In a spring dart launcher the slider has to stop dead at the muzzle while the dart flies on. This part takes the blow and lets the dart through. Datum: bore axis, and the front face of the slot that it sits in.
- Slot in the body: 19 wide, 6.4 long, open at the top. Its floor is 13 below the bore and the body's top 17.1 above. The body is 22 wide, its edges rounded to 3.5.
- The body supports it in front only more than 9 above and below the bore.
- Dart: 12.9 diameter.
- The slider's nose, 17.8 across, meets two foam pads 6.2 behind the front face. A ring of 18.7 follows 0.8 behind the nose.
- Pads: 3 thick arches between diameters 14.4 and 18.6; their feet are 5.55 above and below the bore. They give about 1.5 at a normal shot.
- Peak force: about 210 N, without a dart.
- A 2 mm screw comes up through the floor, 7.3 right of the bore, seen from the front, and 2.1 behind the front face. It reaches 6 above the floor. 100 a year.

A block that drops into the slot from above can be changed when the pads wear. It is 18.6 wide and 6.2 thick, with a 14.2 bore that clears the dart by 0.65 all round.

The pads lie in a recess 3 deep that centres them. Its mouth widens to 20, so that the ring behind the nose can follow as the foam gives way. Between the pads' feet two side webs keep the pads from turning and link the upper and lower halves, which carry the force to the body. The webs stand back 2.1 from the pads' faces. A normal shot uses 1.5, so the nose doesn't strike plastic.

Solid PLA, filament printed on its front face, makes the pads' seats clean top faces and lays the strands along the bending stress of the blow. One thread-forming screw from below only keeps the gate from rising; the slot takes the load. The gate also shuts the slider in, and after a shot the spring still presses on it with 4.6 N. So the gate is changed with the launcher uncocked: hold the slider back a little by its handle, short of the catch, until the new gate is in, then let it come forward slowly.

The part in OpenSCAD (millimetres):

```openscad
// Muzzle gate, where it sits in the launcher: the bore runs along y at x = 0, z = 16, the slot's front face is at y = -25, and forward is -y.

$fn = 96;
eps = 0.01;

SLIDE = 0.2;  // play a side where prints slide or nest
PILOT_2 = 1.6;
GLUE = 0.05;  // bond line
GUN_W = 22;
GUN_Z0 = 1;
GUN_Z1 = 33.1;
GUN_CORNER = 3.5;
BORE_Z = 16;
CHEEK_Y = -25;
MUZZLE_D = 14.2;
DISH_D = 18;
DISH_Y = -23.3;
ROOM_W = 19;
ROOM_Z0 = 3;
NOSE_Y = -3.8;
STROKE = 15;
BUFFER_D = 18.6;
BUFFER_T = 3;
BUFFER_Y = NOSE_Y - STROKE;
BUFFER_MOUTH_D = 20;
WEB_H = 11;
WEB_BACK = 2.1;
GATE_SCREW = [7.3, -22.9];

bore = MUZZLE_D / 2;
seat = BUFFER_Y - BUFFER_T;

// A block between two corners.
module span(x0, x1, y0, y1, z0, z1) {
    translate([x0, y0, z0])
        cube([x1 - x0, y1 - y0, z1 - z0]);
}

// A block as high as the side webs, wider than the gate.
module web_band(y0, y1) {
    span(-GUN_W, GUN_W, y0, y1, BORE_Z - WEB_H / 2, BORE_Z + WEB_H / 2);
}

// Turns a profile of [radius, y] points about the bore's axis.
module revolve_bore(points) {
    translate([0, 0, BORE_Z])
        rotate([-90, 0, 0])
            rotate_extrude()
                polygon(points);
}

module body_outline() {
    translate([0, (GUN_Z0 + GUN_Z1) / 2])
        offset(r = GUN_CORNER)
            square([GUN_W - 2 * GUN_CORNER, GUN_Z1 - GUN_Z0 - 2 * GUN_CORNER], center = true);
}

module face() {
    w = ROOM_W / 2 - SLIDE;
    c = 0.6;
    intersection() {
        polygon([
            [-w + c, ROOM_Z0], [w - c, ROOM_Z0], [w, ROOM_Z0 + c],
            [w, ROOM_Z0 + GUN_Z1], [-w, ROOM_Z0 + GUN_Z1], [-w, ROOM_Z0 + c]
        ]);
        body_outline();
    }
}

difference() {
    translate([0, BUFFER_Y, 0])
        rotate([90, 0, 0])
            linear_extrude(BUFFER_Y - CHEEK_Y)
                face();

    // Bore and dish
    revolve_bore([
        [0, CHEEK_Y - eps], [DISH_D / 2, CHEEK_Y - eps], [DISH_D / 2, CHEEK_Y],
        [bore, DISH_Y], [bore, BUFFER_Y + eps], [0, BUFFER_Y + eps]
    ]);

    // the recess centres the pads, and widens so that the ring behind the slider's nose runs into it freely
    difference() {
        revolve_bore([
            [0, seat], [BUFFER_D / 2 + GLUE, seat], [BUFFER_MOUTH_D / 2, BUFFER_Y],
            [BUFFER_MOUTH_D / 2, BUFFER_Y + eps], [0, BUFFER_Y + eps]
        ]);
        // Side webs: they link the halves above and below the bore, keep the pads from turning, and stand back from the slider's nose
        web_band(seat - eps, BUFFER_Y - WEB_BACK + eps);
    }
    web_band(BUFFER_Y - WEB_BACK, BUFFER_Y + eps);

    translate([GATE_SCREW[0], GATE_SCREW[1], ROOM_Z0 - eps])
        cylinder(d = PILOT_2, h = 6.6 + eps);
}
```
